This part anchors a robot arm, 130 kg in all, and its 10 kg load to a dry workshop floor; heights count from the floor and distances from the arm's vertical axis. The slewing reducer's fixed disc, 160 mm across, sits at 166 mm and is bolted from below through eight M10 threads on a 124 mm circle, with an 8 mm dowel and a grease outlet each 62 mm out and an 80 mm cable-tube flange in the middle, while four M12 or M16 anchors stand on a 300 mm square and a 168 by 126 mm connector panel closes the rear, 216 mm behind the axis. At ±166.5° a 36 mm wide stop on the turret, 137 mm out and 193 to 229 mm high, must be caught with a force of 50 kN, below a turret face at 229 mm. The reducer's case turns with the turret, 222 mm across at most and down to 180 mm. The base also carries a floor cover 298 mm across, a cable bridge, a rating plate and earth wires, and at zero a 6 mm gauge pin, pushed down through the turret 125 mm behind the axis, must find its hole. 1,500 bases are needed a year.

The blow decides the material. Ductile iron can stretch a little at the corner of a stop, where grey iron could crack. A cored sand casting gives the hollow drum and rear cable box in one piece, with drum walls of about 10 mm.

The deck under the reducer is 20 mm thick. Its screws enter from below, round a 92 mm throat that clears the cable-tube flange. The stop is a fin behind the drum, rising to 225 mm, 4 mm under the turret. It is 26 mm wide where the turret's stop strikes: 137 × sin 13.5° = 32 mm, which is half the fin, half the stop and the draft. Toward the rear it widens to 84 mm to resist bending, and the box roof beneath most of it is doubled to 16 mm.

Only four foot pads touch the floor. They stand 1.5 mm proud, so one cut levels them. Their 18 mm holes take either anchor, but an M12 nut is itself only 18 mm across flats, so each M12 needs a hardened washer 35 mm across and 5 mm thick.

CAD program (build123d, mm):

```python
"""Base."""

from functools import cache
from math import atan2, copysign, cos, degrees, radians, sin, tan
from typing import NamedTuple
from build123d import *

DRAFT = 2
LEAD_IN = 0.5
PITCH = {3: 0.5, 4: 0.7, 5: 0.8, 6: 1, 8: 1.25, 10: 1.5, 16: 1.5, 25: 1.5}  # M16 and M25 are gland threads, EN 60423
CLEARANCE = {3: 3.4, 4: 4.5, 5: 5.5, 6: 6.6, 8: 9, 10: 11, 16: 18}
DOWEL_SIZES = {5: (12, 7), 8: (20, 13), 12: (40, 24)}  # length, and how far it is pressed in
DOWEL_FLOAT = 1  # the seat centres the reducer's disc; the dowel only clocks it, in a slot that leaves so much each way along the radius
ZERO_PIN = 6
X, Y, Z = Vector(1, 0, 0), Vector(0, 1, 0), Vector(0, 0, 1)


def facing(origin, out, x=None):
    """A face through origin that looks along out."""
    return Plane(origin, x_dir=x or (Y if abs(Vector(out).X) > 0.5 else X), z_dir=out)


def level(z, out=Z):
    return facing((0, 0, z), out)


def polar(radius, angle):
    return radius * cos(radians(angle)), radius * sin(radians(angle))


def ring(diameter, count, start=0):
    return [polar(diameter / 2, start + 360 * k / count) for k in range(count)]


def corners(width, height, *radius):
    return [(i * width / 2, j * height / 2, *radius) for i, j in ((1, 1), (-1, 1), (-1, -1), (1, -1))]


def shifted(points, by):
    return [(x + by[0], y + by[1], *r) for x, y, *r in points]


def mirrored(points):
    """The same places, seen from the other side."""
    return [(x, -y, *r) for x, y, *r in points]


class Holes(NamedTuple):
    """Like holes in one face. kind: drill, flat (a counterbore), ream, dowel (reamed blind), slot (for a dowel, toward the face's origin),
    seat (a bore with a lead-in), tap or tap through."""
    face: Plane
    at: list
    d: float
    depth: float
    kind: str = "drill"
    above: float = 0  # metal that stands over the face and is cleared too
    fine: float = 0  # the pitch of a fine thread

    @property
    def pitch(self):
        return self.fine or PITCH.get(self.d)

    @property
    def core(self):
        return self.d - (self.pitch if "tap" in self.kind else 0.2 * (self.kind in ("ream", "dowel")))

    @property
    def drilled(self):
        return self.depth + (1 if self.kind == "dowel" else 2.5 * self.pitch)


CENTRE = [(0, 0)]


def seat(face, d, depth, above=0):
    return Holes(face, CENTRE, d, depth, "seat", above)


def plug_hole(face, depth, kind="tap through", above=0):
    """For a taper plug DIN 906 M10 x 1."""
    return Holes(face, CENTRE, 10, depth, kind, above, 1)


def dowel_holes(face, at, d, pressed=False):
    length, grip = DOWEL_SIZES[d]
    return Holes(face, at, d, grip if pressed else length - grip + 0.5, "dowel")


def dowel_slot(face, at, d):
    return dowel_holes(face, at, d)._replace(kind="slot")


class Cycloid(NamedTuple):
    """Lengths run from the case's mounting face toward the output."""
    case: float
    flange: float
    spigot: float
    spigot_length: float
    nose: float
    nose_end: float
    carrier: float
    output: float
    bearing: float
    bore: float
    circle: float
    screw: int
    output_bolts: list
    output_screw: int
    seal: float  # the bore of the O-ring on the output face
    dowels: list
    ports: list  # grease ways through the carrier

    @property
    def bolts(self):
        return ring(self.circle, 16)


J1_UNIT = Cycloid(222, 54, 182, 8, 186, 68, 160, 82, 176, 78, 204, 8, ring(124, 8, 22.5), 10, 153, [(62, 0)], [(0, -62)])
PORT_D = 6
BASE_TOP, BASE_DECK, SOLE, FOOT_HEIGHT, FOOT_RADIUS, ANCHOR_SQUARE = 170, 146, 18, 28, 32, 300
BASE_FLARE = [(157, SOLE), (151, SOLE + 1.5, 10), (129, 60, 150), (115, 115, 200), (113, BASE_TOP, 6)]
BASE_ROOM = [(138, SOLE - 6), (119, 58, 100), (105, 113, 100), (103, BASE_DECK, 8)]
SOLE_SQUARE, FOOT_START = 316, (114, 100)
BASE_THROAT, SOLE_RELIEF, FOOT_PAD = 92, 1.5, 56
FLOOR_COVER_D = 298
FLOOR_COVER_Z = 6
FLOOR_COVER_BOLTS = ring(288, 6, 15)
BOX_END, BOX_WIDTH, BOX_TOP, BOX_WALL = -216, 176, 146, 8
BOX_MID = (BOX_TOP + SOLE) / 2
BOX_MOUTH = (144, 102)
BOX_ROOF = [(BOX_END, BOX_TOP - 2 * BOX_WALL), (-138, BOX_TOP - 2 * BOX_WALL, 10), (-118, BOX_TOP), (BOX_END, BOX_TOP)]  # doubled under the stop fin
STOP_FIN = [(-118, 13, 3), (-143, 13, 12), (-186, 42, 3), (-186, -42, 3), (-143, -13, 12), (-118, -13, 3)]
STOP_FIN_TOP, J1_ZERO_X = 225, -125
STOP_FIN_ROWS = [(BOX_TOP, 11), (BOX_TOP + 3, 7.5), (BOX_TOP + 10, 5.5), (BASE_TOP + 10, 2), (STOP_FIN_TOP, 0.2)]  # z, and how far it spreads toward its root
BASE_BRIDGE_X, OUTER_EARTH_AT = -118, (129, -118)
BASE_EARTHS = [polar(87, a) for a in (120, 240)]
DRAIN_FACE = facing((0, 113, 156), Y)  # old grease leaves under the slewing reducer
PANEL_BOLTS = [*corners(156, 96), (0, 57), (0, -57)]
RATING_BOLTS = corners(66, 56)
BOX_FACE = facing((BOX_END, 0, BOX_MID), -X, -Y)
RATING_FACE = facing((-165, -BOX_WIDTH / 2 + (BOX_MID - SOLE) * tan(radians(DRAFT)), BOX_MID), (0, -cos(radians(DRAFT)), sin(radians(DRAFT))))


class Hat(NamedTuple):
    """A strap with two feet."""
    inside: float
    height: float
    length: float
    width: float
    thickness: float
    span: float
    hole: float
    tabs: tuple = ()  # width, span and drop of two tabs that shut its ends
    slots: tuple = ()  # for a cable tie


BRIDGE = Hat(36, 27, 78, 14, 4, 66, 4, slots=tuple(shifted(corners(4, 6, 1), (x, 0)) for x in (-4, 4)))
BRIDGE_BOLTS = [(0, -BRIDGE.span / 2), (0, BRIDGE.span / 2)]
J1_SEAT_Z = 248
J1_OUTPUT_Z = J1_SEAT_Z - J1_UNIT.output
BASE_HOLES = {
    "carrier seat": seat(level(BASE_TOP), J1_UNIT.carrier, BASE_TOP - J1_OUTPUT_Z),
    "carrier screws": Holes(level(J1_OUTPUT_Z), J1_UNIT.output_bolts, CLEARANCE[10], J1_OUTPUT_Z - BASE_DECK),
    "carrier spot faces": Holes(level(BASE_DECK, -Z), J1_UNIT.output_bolts, 20, 1, "flat"),
    "anchor holes": Holes(level(FOOT_HEIGHT), corners(ANCHOR_SQUARE, ANCHOR_SQUARE), CLEARANCE[16], FOOT_HEIGHT),
    "anchor spot faces": Holes(level(FOOT_HEIGHT), corners(ANCHOR_SQUARE, ANCHOR_SQUARE), 40, 1, "flat"),
    "locating holes": Holes(level(SOLE), [(-82, -134), (82, -134)], 6, SOLE, above=1),
    "earth spot face": Holes(level(FOOT_HEIGHT), [OUTER_EARTH_AT], 20, 1, "flat"),
    "earth screw": Holes(level(FOOT_HEIGHT - 1), [OUTER_EARTH_AT], 8, 13, "tap"),
    "floor cover screws": Holes(level(FLOOR_COVER_Z, -Z), FLOOR_COVER_BOLTS, 4, 8, "tap"),
    "bridge screws": Holes(facing((BASE_BRIDGE_X, 0, BOX_TOP), Z), BRIDGE_BOLTS, CLEARANCE[4], BOX_WALL),
    "inner earth spot faces": Holes(level(BASE_DECK, -Z), BASE_EARTHS, 16, 0.5, "flat"),
    "inner earth screws": Holes(level(BASE_DECK + 0.5, -Z), BASE_EARTHS, 5, 10, "tap"),
    "carrier dowel": dowel_slot(level(J1_OUTPUT_Z), J1_UNIT.dowels, 8),
    "tooling holes": Holes(level(J1_OUTPUT_Z), ring(130, 4, 45), 6.6, J1_OUTPUT_Z - BASE_DECK, above=BASE_TOP - J1_OUTPUT_Z),
    "zero hole": Holes(level(STOP_FIN_TOP), [(J1_ZERO_X, 0)], ZERO_PIN, 10, "dowel"),
    "drain port": Holes(level(J1_OUTPUT_Z), mirrored(J1_UNIT.ports), 8, 14, "flat"),
    "drain way": Holes(DRAIN_FACE, CENTRE, PORT_D, DRAIN_FACE.origin.Y + J1_UNIT.ports[0][1]),
    "drain plug": plug_hole(DRAIN_FACE, 10, "tap", 1),
    "panel screws": Holes(BOX_FACE, PANEL_BOLTS, 5, 9.5, "tap"),
    "rating plate screws": Holes(RATING_FACE, RATING_BOLTS, 3, 5, "tap"),
}


def outline(points, plane=Plane.XY):
    """A sketch through points (x, y), or (x, y, corner radius)."""
    if sum(a[0] * b[1] - a[1] * b[0] for a, b in zip(points, [*points[1:], points[0]])) < 0:
        points = points[::-1]
    with BuildSketch() as sketch:
        with BuildLine():
            Polyline([p[:2] for p in points], close=True)
        make_face()
        for x, y, radius in (p for p in points if len(p) > 2):
            fillet(sketch.vertices().sort_by_distance((x, y, 0))[0], radius)
    return plane * sketch.face()


def turned(points, plane=Plane.XY, mode=Mode.ADD):
    """Revolves the outline (radius, height) about the plane's normal."""
    revolve(plane * outline(points, Plane.XZ), Axis(plane.origin, plane.z_dir), mode=mode)


def raised(points, plane, height, taper=0, mode=Mode.ADD):
    extrude(outline(points, plane), abs(height), dir=plane.z_dir * copysign(1, height), taper=taper, mode=mode)


def round_bar(d, start, end, plane=Plane.XY, mode=Mode.ADD):
    with Locations(plane.offset((start + end) / 2)):
        Cylinder(d / 2, abs(end - start), mode=mode)


def boss(d, start, end, plane=Plane.XY, mode=Mode.ADD):
    """A round boss with draft, d across at its end."""
    turned([(0, start), (d / 2 + abs(end - start) * tan(radians(DRAFT)), start), (d / 2, end), (0, end)], plane, mode)


def slot_outlines(h, inset=0):
    with BuildSketch() as sketch:
        for x, y in h.at:
            with Locations((x, y)):
                SlotCenterToCenter(2 * DOWEL_FLOAT, h.d - 2 * inset, rotation=degrees(atan2(y, x)))
    return [h.face * face for face in sketch.faces()]


def machine(*patterns):
    """Cuts holes, slots and seats, in the order given."""
    for h in patterns:
        if h.kind == "slot":
            extrude(slot_outlines(h), h.depth, dir=-h.face.z_dir, mode=Mode.SUBTRACT)
            continue
        r, top = h.d / 2, h.above
        shape = [(r, top), (r, -h.depth), (0, -h.depth)]
        if h.kind == "seat":
            shape = [(r + LEAD_IN + top, top), (r, -LEAD_IN), *shape[1:]]
        if h.kind in ("tap", "dowel"):
            shape = [*shape[:2], (h.core / 2, -h.depth), (h.core / 2, -h.drilled), (0, -h.drilled)]
        tool = Solid.revolve(outline([(0, top), *shape], Plane.XZ), 360, Axis.Z)
        add([h.face.location * Pos(x, y) * tool for x, y in h.at], mode=Mode.SUBTRACT)


def lean(height):
    return abs(height) * tan(radians(DRAFT))


@cache
def base_body(stock=0):
    r, half, height = FOOT_RADIUS, BOX_WIDTH / 2, BOX_TOP - SOLE
    with BuildPart() as part:
        with BuildSketch(level(SOLE, -Z)) as sole:
            Rectangle(SOLE_SQUARE, SOLE_SQUARE)
            with GridLocations(ANCHOR_SQUARE, ANCHOR_SQUARE, 2, 2):
                Circle(r)
            fillet([v for v in sole.vertices() if min(abs(v.X), abs(v.Y)) < ANCHOR_SQUARE / 2 - 20], 90)
        extrude(amount=SOLE - SOLE_RELIEF, taper=DRAFT)
        with BuildSketch(level(SOLE)):
            with GridLocations(2 * FOOT_START[0] + 100, 2 * FOOT_START[1] + 100, 2, 2):
                RectangleRounded(100, 100, 10)
            add(sole.sketch_local, mode=Mode.INTERSECT)
        extrude(amount=FOOT_HEIGHT - SOLE, taper=2 * DRAFT)
        fillet(part.edges().group_by(Axis.Z)[-1], 2)
        turned([(0, SOLE), *BASE_FLARE, (0, BASE_TOP)])
        for x, y in corners(ANCHOR_SQUARE, ANCHOR_SQUARE):
            boss(FOOT_PAD, SOLE_RELIEF, -stock, facing((x, y, 0), Z))
        raised([(-half, SOLE), (half, SOLE), (half - lean(height), BOX_TOP, 10), (lean(height) - half, BOX_TOP, 10)],
               Plane.YZ.offset(BOX_END), -BOX_END - 40)
        raised(shifted(corners(24, 30, 4), (STOP_FIN[0][0] + 4, 0)), level(BOX_TOP), BASE_TOP - BOX_TOP - 1, DRAFT)
        top = outline(STOP_FIN)
        loft([level(z) * Face(top.wire().offset_2d(grown)) for z, grown in STOP_FIN_ROWS], ruled=True)
    return part.part


@cache
def base_room():
    half = BOX_WIDTH / 2 - BOX_WALL - 3
    with BuildPart() as part:
        round_bar(FLOOR_COVER_D + 2, 0, FLOOR_COVER_Z)
        turned([(0, 0), (BASE_ROOM[0][0], 0), *BASE_ROOM, (BASE_THROAT / 2, BASE_DECK), (BASE_THROAT / 2, BASE_TOP), (0, BASE_TOP)])
        raised(corners(2 * half, BOX_TOP - SOLE - 2 * BOX_WALL, 6), BOX_FACE.offset(-15), BOX_END + 60)
        extrude(outline(BOX_ROOF, Plane.XZ), half, both=True, mode=Mode.SUBTRACT)
        raised(corners(*BOX_MOUTH, 8), BOX_FACE, -20)
    return part.part


with BuildPart() as part:
    add(base_body())
    add(base_room(), mode=Mode.SUBTRACT)
    machine(*BASE_HOLES.values())

result = part.part
```
